Design the rotating flange of a strain wave reducer, which is also the inner ring of its crossed roller bearing. Zero is the seat of the flexible cup, whose boss is 52 mm across; the cup's thin diaphragm lies 2.5 mm below the seat. Eight M8 screws on a 39 mm circle reach 15 mm up. Four 4 mm pins, 10 mm long on a 34 mm circle, must stand 2.5 mm out, and a 25.99 mm spigot reaches 3.5 mm in. Rollers 6 mm in diameter circle at 4.5 mm height on 80 mm, inside outer rings of 81 mm bore. A 76 mm lip seal runs from 11.5 to 17.5 mm. The driven link meets the face at 19 mm with a 26 mm pilot, eight M10 screws on 55 mm with 15 mm of thread, and its own 69 × 1.2 mm seal ring. Loads are 433 N m repeated torque and 313 N m of tilt. 3,000 a year.

Flange and bearing ring in one piece save a joint in the torque path. 100Cr6 is forged, turned and drilled, then induction hardened only at race and seal track, because the threads must stay soft.

The 90° groove ends 0.76 mm above the cup's seat, which would leave a thin lip. A skirt carries the 79 mm land 1.2 mm below the seat and still clears the diaphragm by 1.3 mm. One 26 mm bore takes the link's pilot above and the clamp ring's spigot below.

The M10 holes are blind, with flat bottoms that leave 1.5 mm, so no grease enters them from the cup's side. But the link's seal ring lies outside them, so grease from the bore can still creep across the face and out along the link's screws; these must be fitted with sealant under their heads. The M8 threads go through, in between them. Each pin seat is 7.5 mm deep and steps down to a 3.8 mm vent, so a 10 mm pin stops with about 2.5 mm showing. A groove 0.9 mm deep in the outer face takes the link's seal ring. Race, seal track, bore, cup seat and face are ground, and the pin seats are reamed.

The part in CadQuery (millimetres):

```python
"""Output ring. Inner ring of the bearing and output flange in one. Origin: the cup's seat."""

import math
import cadquery as cq

LENGTH = 62  # of the whole reducer; this and the next two heights count from its motor end
SPLIT_Z = 47.5  # the outer rings meet, in the plane of the rollers
BOSS_Z = 43  # the cup sits on the output ring
EDGE = 0.5  # chamfer of outer edges and lead-ins
BREAK = 0.3  # chamfer of small edges
OUTPUT_GROOVE = (70.4, 1.8, 0.9)  # the driven link brings a 69 x 1.2 ring, which seals the face outside all the holes; the link's screws need sealant under their heads
ROLLER_D = 6
ROLLER_PCD = 80
VEE = ROLLER_D / math.sqrt(2)  # from the roller circle to the apex of each 90 degree groove
INNER_LAND_D = 79
RELIEF_W, RELIEF_DEPTH = 1, 0.3  # room for the grinding wheel at the apexes
SEAL_D = 76
OUTPUT_T = LENGTH - BOSS_Z
OUTPUT_BORE = 26  # H7
OUTPUT_PCD, OUTPUT_HOLES, OUTPUT_THREAD, OUTPUT_THREAD_DEPTH = 55, 8, 10, 15
OUTPUT_DRILL_DEPTH = 17.5  # blind, so that no grease enters from the cup's side
CUP_PCD, CUP_SCREWS, CUP_THREAD = 39, 8, 8
PIN_PCD, PINS, PIN_D = 34, 4, 4
PIN_SEAT, PIN_VENT_D = 7.5, 3.8  # the pins are shut in between this step and the clamp ring
SKIRT_D, SKIRT_H = 68, 1.2  # carries the land beside the race past the cup's seat
RACE_Z = SPLIT_Z - BOSS_Z
TRACK_Z = 10.5  # the seal's track begins
CUP_SCREW_ANGLE = 180 / CUP_SCREWS
PITCH = {4: 0.7, 6: 1, 8: 1.25, 10: 1.5}  # metric coarse threads
MOUTH = 0.3  # countersink at the mouth of a hole, a side

apex = ROLLER_PCD - 2 * VEE
half = (INNER_LAND_D - apex) / 2

# Half section of the turned piece, as (diameter, z)
corners = [
    (OUTPUT_BORE, EDGE), (OUTPUT_BORE + 2 * EDGE, 0),
    (SKIRT_D - 2 * SKIRT_H, 0), (SKIRT_D, -SKIRT_H),
    (INNER_LAND_D - 2 * BREAK, -SKIRT_H), (INNER_LAND_D, -SKIRT_H + BREAK),
    (INNER_LAND_D, RACE_Z - half),
    (apex + RELIEF_W, RACE_Z - RELIEF_W / 2), (apex - 2 * RELIEF_DEPTH, RACE_Z - RELIEF_W / 2),
    (apex - 2 * RELIEF_DEPTH, RACE_Z + RELIEF_W / 2), (apex + RELIEF_W, RACE_Z + RELIEF_W / 2),
    (INNER_LAND_D, RACE_Z + half),
    (INNER_LAND_D, TRACK_Z - EDGE), (INNER_LAND_D - 2 * EDGE, TRACK_Z),
    (SEAL_D, TRACK_Z),
    (SEAL_D, OUTPUT_T - BREAK), (SEAL_D - 2 * BREAK, OUTPUT_T),
    (OUTPUT_BORE + 2 * EDGE, OUTPUT_T), (OUTPUT_BORE, OUTPUT_T - EDGE),
]
ring = (
    cq.Workplane("XZ")
    .polyline([(d / 2, z) for d, z in corners])
    .close()
    .revolve(360, (0, 0, 0), (0, 1, 0))
)

# O-ring groove in the output face; its section reaches its depth to both sides
d, width, depth = OUTPUT_GROOVE
groove = (
    cq.Workplane("XZ")
    .moveTo(d / 2, OUTPUT_T)
    .rect(width, 2 * depth)
    .revolve(360, (0, 0, 0), (0, 1, 0))
)
ring = ring.cut(groove)

top = cq.Workplane("XY", origin=(0, 0, OUTPUT_T))
ring = (
    ring.copyWorkplane(top)
    .polarArray(OUTPUT_PCD / 2, 0, 360, OUTPUT_HOLES)
    .cskHole(OUTPUT_THREAD, OUTPUT_THREAD + 2 * MOUTH, 90, OUTPUT_THREAD_DEPTH)
    .polarArray(OUTPUT_PCD / 2, 0, 360, OUTPUT_HOLES)
    .hole(OUTPUT_THREAD - PITCH[OUTPUT_THREAD], OUTPUT_DRILL_DEPTH)
    .polarArray(CUP_PCD / 2, CUP_SCREW_ANGLE, 360, CUP_SCREWS)
    .cskHole(CUP_THREAD, CUP_THREAD + 2 * MOUTH, 90)
)

underside = cq.Workplane(cq.Plane(origin=(0, 0, 0), xDir=(1, 0, 0), normal=(0, 0, -1)))
ring = (
    ring.copyWorkplane(underside)
    .polarArray(CUP_PCD / 2, CUP_SCREW_ANGLE, 360, CUP_SCREWS)
    .cskHole(CUP_THREAD, CUP_THREAD + 2 * MOUTH, 90, OUTPUT_T / 2)
    .polarArray(PIN_PCD / 2, 0, 360, PINS)
    .hole(PIN_VENT_D)
    .polarArray(PIN_PCD / 2, 0, 360, PINS)
    .cskHole(PIN_D, PIN_D + 2 * MOUTH, 90, PIN_SEAT)
)

result = ring
```
